This is the frame of a palm-size quadcopter that crashes daily. We need 3,000 a year, as light as the loads allow. Sizes are in mm from the centre, with the nose toward -y.
- Four motors stand on top, 41.5 out on the diagonals. Each takes three M1.4 screws from below on a 6.6 circle, one pointing outward. A 2.9 clip turns below each seat.
- Four M1.4 stack screws pass through, 18.03 out on the x and y axes, under rubber feet 4.2 across.
- Motor plugs, 5.5 long in y, hang below the top face at (±3.1, ±12.5), and leave sideways to x = ±6.8.
- Circuit parts hang in a central space 11 x 7.6.
- A holder hooks over edges at x = ±8, 6 long.
- A soft bumper fits a tongue on each arm: 3.2 wide, 1.2 thick and 3.6 long, starting 47.5 out, with a 1.5 hole 1.7 from its root.
- 30 N up or down at 52.5 out must not bend it.

The 30 N push decides the section. I use 2 mm aluminium 7075-T6 and make each arm of two rails 2.2 mm wide, spreading toward the middle. The inner windows start 15.8 mm out, so the lever is 36.7 mm and the stress 30 x 36.7 / 3.0 = 367 MPa, against a yield of about 500. How the struts between the middle windows share the load is to be tested.

All the openings go through, so a laser cuts the outline and windows from sheet, with window corners of at least 0.8 mm radius. The screw holes are drilled at 1.5 mm. A 3.4 mm hole under each motor clears its clip.

The socket windows are 13.8 mm wide, so a plug can move aside and come out. The tongues need 1.2 mm, so 0.4 mm is milled off each face, which means turning the plate over once. Tumbling takes off the burrs before anodising.

The model, in CadQuery:

```python
"""Main plate."""

import math
import cadquery as cq

STACK_PITCH = 25.5  # standard 25.5 x 25.5 board pattern, one corner forward
STACK_R = STACK_PITCH / math.sqrt(2)
SCREW_CLEAR = 1.5
DAMPER_D = 4.2
PLATE_T = 2
ARM_L = 41.5
RAIL_ANGLE, RAIL_W, RAIL_AT_MOTOR = 11.7, 2.2, 1.7
ARM_WINDOWS = ((15.8, 22.8, 1.2), (25, 32.4, 0.8))  # from, to, corner radius
LUG_R, NOSE_Y = 3.2, 17.9
WAIST = ((19.2, 2.4), (15.2, 7), (11, NOSE_Y))
MOTOR_PCD, MOTOR_RELIEF = 6.6, 3.4  # standard seat: three M1.4 on a 6.6 circle
LOBE_R, NECK_W, NECK_L = 2.3, 5.4, 6
TONGUE_W, TONGUE_L, TONGUE_T, TONGUE_HOLE_AT = 3.2, 3.6, 1.2, 1.7
SIDE_WINDOW = ((8, 5.6), (10.5, 8.3), (15.3, 3.6))
SOCKET_WINDOW_W, SOCKET_WINDOW_Y = 13.8, (8.7, 16)  # a motor plug passes between its socket and the window's end
MID_WINDOW = (11, 7.6)  # room for the regulator's parts
PLATE_FILLET = 1
cos, tan = (lambda a, f=f: f(math.radians(a)) for f in (math.cos, math.tan))


def turned(body, angle):
    return body.rotate((0, 0, 0), (0, 0, 1), angle)


def rail_edge(along):
    """Half width of an arm over its rails, at a distance from the centre."""
    return RAIL_AT_MOTOR + (ARM_L - along) * tan(RAIL_ANGLE)


def arm_window(start, end, radius):
    inset = RAIL_W / cos(RAIL_ANGLE)
    points = [
        (start, inset - rail_edge(start)),
        (end, inset - rail_edge(end)),
        (end, rail_edge(end) - inset),
        (start, rail_edge(start) - inset),
    ]
    return cq.Workplane().polyline(points).close().extrude(PLATE_T).edges("|Z").fillet(radius)


def side_window():
    points = [*[(x, -y) for x, y in SIDE_WINDOW], *SIDE_WINDOW[::-1]]
    return cq.Workplane().polyline(points).close().extrude(PLATE_T).edges("|Z").fillet(2)


def socket_window():
    near, far = SOCKET_WINDOW_Y
    return (
        cq.Workplane()
        .center(0, (near + far) / 2)
        .rect(SOCKET_WINDOW_W, far - near)
        .extrude(PLATE_T)
        .cut(cq.Workplane().center(0, STACK_R).circle(DAMPER_D / 2 + 0.3).extrude(PLATE_T))
        .edges("|Z")
        .fillet(PLATE_FILLET)
    )


def mid_window():
    return cq.Workplane().rect(*MID_WINDOW).extrude(PLATE_T).edges("|Z").fillet(PLATE_FILLET)


def plate_outline():
    root = ARM_WINDOWS[0][0] - 2
    rails = [(root, -rail_edge(root)), (ARM_L, -RAIL_AT_MOTOR), (ARM_L, RAIL_AT_MOTOR), (root, rail_edge(root))]
    lobes = (
        cq.Workplane(origin=(ARM_L, 0, 0))
        .polarArray(MOTOR_PCD / 2, 120, 120, 2)
        .circle(LOBE_R)
        .extrude(PLATE_T)
    )
    neck = (
        cq.Workplane()
        .box(NECK_L + MOTOR_PCD / 2, NECK_W, PLATE_T, centered=(False, True, False))
        .translate((ARM_L - MOTOR_PCD / 2, 0, 0))
    )
    tongue = (
        cq.Workplane()
        .box(2 * NECK_L, TONGUE_W, PLATE_T, centered=(True, True, False))
        .edges("|Z")
        .fillet(PLATE_FILLET)
        .translate((ARM_L + TONGUE_L, 0, 0))
    )
    arm = cq.Workplane().polyline(rails).close().extrude(PLATE_T).union(lobes).union(neck).union(tongue)

    half = [*[(x, -y) for x, y in WAIST[::-1]], *WAIST]
    outline = cq.Workplane().polyline([*half, *[(-x, -y) for x, y in half]]).close().extrude(PLATE_T)
    lug = cq.Workplane().center(-STACK_R, 0).circle(LUG_R).extrude(PLATE_T)
    for angle in (0, 90, 180, 270):
        outline = outline.union(turned(lug, angle)).union(turned(arm, angle + 45))
    return (
        outline.edges("|Z")
        .filter(lambda e: math.hypot(e.Center().x, e.Center().y) < ARM_L + NECK_L / 2)
        .fillet(PLATE_FILLET)
    )


def make_main_plate():
    step = (PLATE_T - TONGUE_T) / 2
    motor_holes = (
        cq.Workplane(origin=(ARM_L, 0, 0))
        .circle(MOTOR_RELIEF / 2)
        .extrude(PLATE_T)
    )
    screw_holes = (
        cq.Workplane(origin=(ARM_L, 0, 0))
        .polarArray(MOTOR_PCD / 2, 0, 360, 3)
        .circle(SCREW_CLEAR / 2)
        .extrude(PLATE_T)
    )
    tongue_hole = (
        cq.Workplane(origin=(ARM_L + NECK_L + TONGUE_HOLE_AT, 0, 0))
        .circle(SCREW_CLEAR / 2)
        .extrude(PLATE_T)
    )
    tongue_step = (
        cq.Workplane()
        .box(2 * TONGUE_L, 2 * NECK_W, step, centered=(False, True, False))
        .translate((ARM_L + NECK_L, 0, 0))
    )
    arm_cuts = [arm_window(*window) for window in ARM_WINDOWS]
    arm_cuts += [motor_holes, screw_holes, tongue_hole]
    arm_cuts += [tongue_step, tongue_step.translate((0, 0, PLATE_T - step))]

    plate = plate_outline()
    for angle in (45, 135, 225, 315):
        for tool in arm_cuts:
            plate = plate.cut(turned(tool, angle))
    for angle in (0, 180):
        plate = plate.cut(turned(side_window(), angle)).cut(turned(socket_window(), angle))
    plate = plate.cut(mid_window())
    return plate.cut(
        cq.Workplane().polarArray(STACK_R, 0, 360, 4).circle(SCREW_CLEAR / 2).extrude(PLATE_T)
    )


result = make_main_plate()
```
